Needed: the middle member of a robot's neck joint, which lets the head tilt sideways by 15 degrees and nod by 20. 60 a year, for indoor use.

Origin: on the tilt axis, midway between the neck column's two cheeks; x across, y to the back, z up.

- Column: cheeks with faces at y ±11 hold an M5 bolt along y, on which this part turns. The column's floor between them is at z -13.
- Neck plate: lugs with inner faces at x ±12.3 hold an M5 bolt along x at z 15, on which the head nods. The plate's underside is 10 mm above that bolt.
- Two pistons tilt the part. Their eyes are at x ±40, y -10, z 0, each 15 mm long in y and 12 mm across, on M3 bolts. Each pushes or pulls with up to 82 N, and twists the part about the piston's own length with up to 1 N m, since only this part keeps the eye from turning with the piston's screw.
- The nod bolt carries up to 220 N up or down, and 7.5 N m about z.

Two crossed hinges and two forks must keep their places to each other, so I make them one PA12 powder print.

The hub is 24 mm wide and 21.4 mm long, which leaves 0.3 mm at each face of both neighbours. It narrows upward to a 14 mm round about the nod bolt, so the head can nod without touching it. Both M5 bores are 5.3 mm, since the part turns on one bolt and the neck plate's bolt turns in the other.

Solid arms, 12 mm high, run out to the pistons. At the hub 82 N acts on 28 mm, which is 2.3 N m. On a section 21 mm wide and 12 high that gives about 4.5 MPa, and the piston's twist of 1 N m adds 1.1. The fork's cheeks bear about 6, and the twist, which pulls one and pushes the other with 53 N, adds 1.4. All this is low for nylon. Each arm ends in two 3.2 mm cheeks with a 15.6 mm gap for the eye. Their 3.2 mm holes hold the M3 bolt closely.

The model, in CadQuery:

```python
"""Tilt frame, drawn where it stands in the robot: the brief's origin is at (0, NECK_Y, TILT_Z)."""

import cadquery as cq

NECK_Y, TILT_Z, NOD_Z = 10, 1606, 1621
PLAY = 0.3  # beside and round printed pieces that move
PUSH = 0.2  # round a hinge bolt in the cheeks that hold it
SLEEVE_D, PIN = 15, 3
FORK_CHEEK = 3.2
TILT_EYE = (40, 0, TILT_Z)
TILT_HUB = 10.7
NOD_LUG = (12.3, 17.5)

x, gap = TILT_EYE[0], SLEEVE_D / 2 + PLAY
hub = NOD_LUG[0] - PLAY
side = gap + FORK_CHEEK

cross = (
    cq.Workplane("YZ", origin=(-hub, NECK_Y, 0))
    .polyline([
        (TILT_HUB, TILT_Z - 6),
        (TILT_HUB, TILT_Z + 9),
        (6.5, NOD_Z + 2),
        (-6.5, NOD_Z + 2),
        (-TILT_HUB, TILT_Z + 9),
        (-TILT_HUB, TILT_Z - 6),
    ])
    .close()
    .extrude(2 * hub)
)
nod_boss = cq.Workplane("YZ", origin=(-hub, NECK_Y, NOD_Z)).circle(7).extrude(2 * hub)
cross = cross.union(nod_boss)

arm = (
    cq.Workplane("XY", origin=(0, 0, TILT_Z - 6))
    .polyline([
        (hub - 1, NECK_Y + TILT_HUB),
        (hub - 1, NECK_Y - TILT_HUB),
        (23, -side),
        (x - 11, -side),
        (x - 11, side),
    ])
    .close()
    .extrude(12)
)

# The two cheeks that take a piston's eye, across y
eye = cq.Workplane("XZ", origin=(x, side, TILT_Z))
fork = (
    eye.center(-6.5, 0).rect(13, 11.8).extrude(2 * side)
    .union(eye.circle(PIN + 3).extrude(2 * side))
    .cut(eye.circle((PIN + PUSH) / 2).extrude(2 * side))
    .cut(cq.Workplane("XY", origin=TILT_EYE).box(40, 2 * gap, 20))
)

arm = arm.union(fork)
cross = cross.union(arm).union(arm.mirror("YZ"))

tilt_bolt = cq.Workplane("XZ", origin=(0, 40, TILT_Z)).circle((5 + PLAY) / 2).extrude(60)
nod_bolt = cq.Workplane("YZ", origin=(-20, NECK_Y, NOD_Z)).circle((5 + PLAY) / 2).extrude(40)

result = cross.cut(tilt_bolt).cut(nod_bolt)
```
